Each side of a six-wheel rover has a bogie, whose beam joins two wheel legs to a pivot block on top. From the beam's middle, the legs stand under it at 112.5 mm each way; they are 25 mm square, with keys 5.7 mm wide and 1.4 mm high, and an M4 thread 8 mm deep in the top, to be reached from above with a 25 mm cap screw. Corner brackets need M4 fixings underneath at 80 mm, and the pivot block needs them on top at 25 mm. The block must be set to the true middle by eye. Motor leads run along the inner side. At worst one wheel, its axle 72 mm below the beam's underside, takes 54 N upward while the beam is tilted 30° against its stop. Two are needed a year, and sand and gravel are thrown at them.

Keys and fixings in line, above and below, suit a slot profile better than a drilled bar. I take 25 mm profile in 6063-T6, as wide as the legs, and saw it to 250 mm so that its ends are flush with their outer sides. The free inner slot holds the leads.

Against the stop, one wheel bends the beam's middle with 54 N × (112.5 cos 30° + 84.5 sin 30°) mm = 7.5 N·m. On about 1,100 mm³ that is 7 MPa.

At each leg a 4.5 mm hole goes straight down, with an 8 mm counterbore to the profile's core. The screw's head then sits on the core, 16.7 mm above the leg, and the 25 mm screw fills the leg's 8 mm of thread. A 2.5 mm cross hole marks the middle for setting the pivot block. The beam is clear anodised.

CAD program (build123d, mm):

```python
"""Bogie beam."""

from build123d import *

BOGIE_BASE = 225
CLEAR_M4 = 4.5
COUNTERBORE_M4 = 8
PROFILE, SLOT, LIP, SLOT_ROOM, CORE, CORE_HOLE = 25, 6, 1.6, 12.4, 8.4, 4.2
FACE = PROFILE / 2
CORNER_VOID, CORNER_VOID_AT = 3.6, 9.4
BEAM, BEAM_MARK = BOGIE_BASE + PROFILE, 2.5  # a cross hole marks the middle, for setting the bearing block
X, Y, Z = Vector(1, 0, 0), Vector(0, 1, 0), Vector(0, 0, 1)
CUT = Mode.SUBTRACT


def rod(d, z0, z1, mode=Mode.ADD):
    with Locations((0, 0, (z0 + z1) / 2)):
        Cylinder(d / 2, abs(z1 - z0), mode=mode)


def bore(d, z0, z1):
    rod(d, z0, z1, CUT)


def aim(point, z=Z, x=None):
    """A place at point whose z axis points the given way."""
    return Location(Plane(point, x_dir=x or (Y if abs(z.X) > 0.9 else X), z_dir=z))


def profile_section():
    web = 1  # the slots' flanks lie this far above the diagonals
    half = [(SLOT / 2, FACE), (SLOT / 2, FACE - LIP), (SLOT_ROOM / 2, FACE - LIP), (SLOT_ROOM / 2, SLOT_ROOM / 2 + web), (CORE / 2 - web, CORE / 2)]
    with BuildSketch(Plane.YZ) as section:
        RectangleRounded(PROFILE, PROFILE, 1.5)
        with PolarLocations(0, 4):
            Polygon(*reversed(half), *[(-u, v) for u, v in half], align=None, mode=CUT)
        with GridLocations(2 * CORNER_VOID_AT, 2 * CORNER_VOID_AT, 2, 2):
            RectangleRounded(CORNER_VOID, CORNER_VOID, 0.6, mode=CUT)
        Circle(CORE_HOLE / 2, mode=CUT)
    return section.sketch


with BuildPart() as beam:
    extrude(profile_section(), BEAM / 2, both=True)
    with GridLocations(BOGIE_BASE, 0, 2, 1):  # the legs' screws
        bore(CLEAR_M4, -FACE, FACE)
        bore(COUNTERBORE_M4, CORE / 2, FACE)
    with Locations(aim((0, 0, 0), Y)):
        bore(BEAM_MARK, -FACE, FACE)

result = beam.part
```
